Please design the bracket on which a small robot's sprung wheel arm swings. Take the middle of the pivot axis as datum.

The arm is 23 mm wide, with a 1 mm bush flange on each side, and its end is rounded to 12 mm about the axis. It turns on a 10 mm pin, cut to suit your width, by 5.9° down and 5.1° up. It should have little side play, as it steers the wheel.

The bracket hangs under a 4 mm steel plate whose underside is 22.5 mm above the axis. Over the arm the plate is cut away, 27 mm wide, from 15 mm ahead of the axis rearward. A castor swings past 60 mm ahead, and nothing may hang more than 27 mm below the axis.

At worst the arm pushes up with 160 N and fore or aft with 61 N, and twists the bracket sideways by 15 N m, as the wheel stands beside the arm. It must go back in the same place after repair. We build 600 a year.

The plate is cut away over the arm, so the bracket becomes a fork: a solid block in front, with two cheeks reaching back to the pin. I mill it from 6061-T6, which lets both eyes be reamed in one pass and stay in line.

The slot is 25.2 mm, which leaves 0.1 mm beside each bush flange. At 45 mm overall, each cheek is 9.9 mm thick. The twist loads the cheeks, whose middles are 35 mm apart, with 430 N each. With half the push, 86 N, that is about 5 MPa on 10 x 9.9 mm, so strength doesn't set the size.

The block is 20 mm long. It takes two M6 screws from above, threaded 14 mm deep, and two 4 mm dowels 34 mm apart that bring the bracket back to its place. The slot ends 16 mm ahead of the axis, 4 mm clear of the arm's middle and about 0.5 mm clear of its corners. Its corners have a 6.5 mm radius, so a stout cutter can reach through the 35 mm height. Below the pin 7.5 mm of metal remains.

CAD program (build123d, mm):

```python
"""Pivot lug. A fork under the bottom plate, with both eyes reamed in line.

The origin lies on the plate's underside, 22.5 above the middle of the pivot axis; -y is ahead and z is up.
"""

from build123d import *

SIDES = (1, -1)  # left, right
PITCH = {3: 0.5, 4: 0.7, 5: 0.8, 6: 1, 8: 1.25}
CASTOR_H = 70
WHEEL_D = 125
CASE_T = 23
DOWEL_D = 4
DOWEL_DEEP = 8
LEAD_IN = 0.5
PIVOT_DROP = 15
PIVOT_D = 10
BUSH_FLANGE = 1
END_PLAY = 0.1
LUG_W, LUG_H, LUG_YS, LUG_THROAT, LUG_RADII = 45, 35, (-36, 12), -16, (3, 6.5)  # a fork, measured from its eyes
LUG_SCREWS = [(s * 7.5, -26) for s in SIDES]
LUG_DOWELS = [(s * 17, -26) for s in SIDES]
LUG_THREAD = 14
LUG_LEAD_IN = 1
AXLE_Z = WHEEL_D / 2
LUG_SLOT, LUG_EYE = CASE_T + 2 * (BUSH_FLANGE + END_PLAY), CASTOR_H - AXLE_Z + PIVOT_DROP


def facing(point, way):
    return Location(Plane(point, z_dir=way))


def drill(holes, depth=9):
    """Holes (place, diameter) in the piece that is being built, reaching depth to each side of their place."""
    for place, d in holes:
        with Locations(place):
            Cylinder(d / 2, 2 * depth, mode=Mode.SUBTRACT)


def turned(*outline):
    """The solid that an outline (radius, z) sweeps about z."""
    with BuildPart() as body:
        with BuildSketch(Plane.XZ):
            Polygon(*outline, align=None)
        revolve(axis=Axis.Z)
    return body.part


def blind_thread(place, d, depth):
    """A tapped hole down from place, with the room and the point that its drill leaves."""
    r, deep = (d - PITCH[d]) / 2, depth + 3 * PITCH[d]
    add(place * turned((0, 1), (0, -deep - 0.6 * r), (r, -deep), (r, -depth), (d / 2, -depth), (d / 2, 1)), mode=Mode.SUBTRACT)


def dowel_hole(place):
    """A reamed hole down from place; the dowel stops on the step that the reamer leaves."""
    r, drilled = DOWEL_D / 2, DOWEL_D / 2 - 0.1
    add(place * turned((0, 0), (0, -DOWEL_DEEP - 1 - 0.6 * drilled), (drilled, -DOWEL_DEEP - 1), (drilled, -DOWEL_DEEP), (r, -DOWEL_DEEP), (r, -LEAD_IN), (r + LEAD_IN, 0)), mode=Mode.SUBTRACT)


def lead_in(place, d):
    """Chamfers the mouth of a hole that runs down from place."""
    add(place * Pos(0, 0, -LEAD_IN - 0.5) * Solid.make_cone(d / 2 - 0.5, d / 2 + LEAD_IN, LEAD_IN + 0.5), mode=Mode.SUBTRACT)


def lug_outline():
    (front, back), half = LUG_YS, LUG_SLOT / 2
    with BuildSketch() as outline:
        Polygon((-LUG_W / 2, front), (LUG_W / 2, front), (LUG_W / 2, back), (half, back), (half, LUG_THROAT), (-half, LUG_THROAT), (-half, back), (-LUG_W / 2, back), align=None)
        fillet(outline.vertices().group_by(Axis.Y)[1], LUG_RADII[1])
        rows = outline.vertices().group_by(Axis.Y)
        fillet(rows[0] + rows[-1], LUG_RADII[0])
    return outline.sketch


LUG_EYES = [facing((s * LUG_W / 2, 0, -LUG_EYE), (s, 0, 0)) for s in SIDES]

outline = lug_outline()
with BuildPart() as lug:
    extrude(outline, LUG_H, dir=(0, 0, -1))
    chamfer(lug.edges().group_by(Axis.Z)[-1], LUG_LEAD_IN)
    drill([(LUG_EYES[0], PIVOT_D)], LUG_W + 1)
    for eye in LUG_EYES:
        lead_in(eye, PIVOT_D)
    for point in LUG_SCREWS:
        blind_thread(Pos(point), 6, LUG_THREAD)
    for point in LUG_DOWELS:
        dowel_hole(Pos(point))

result = lug.part
```
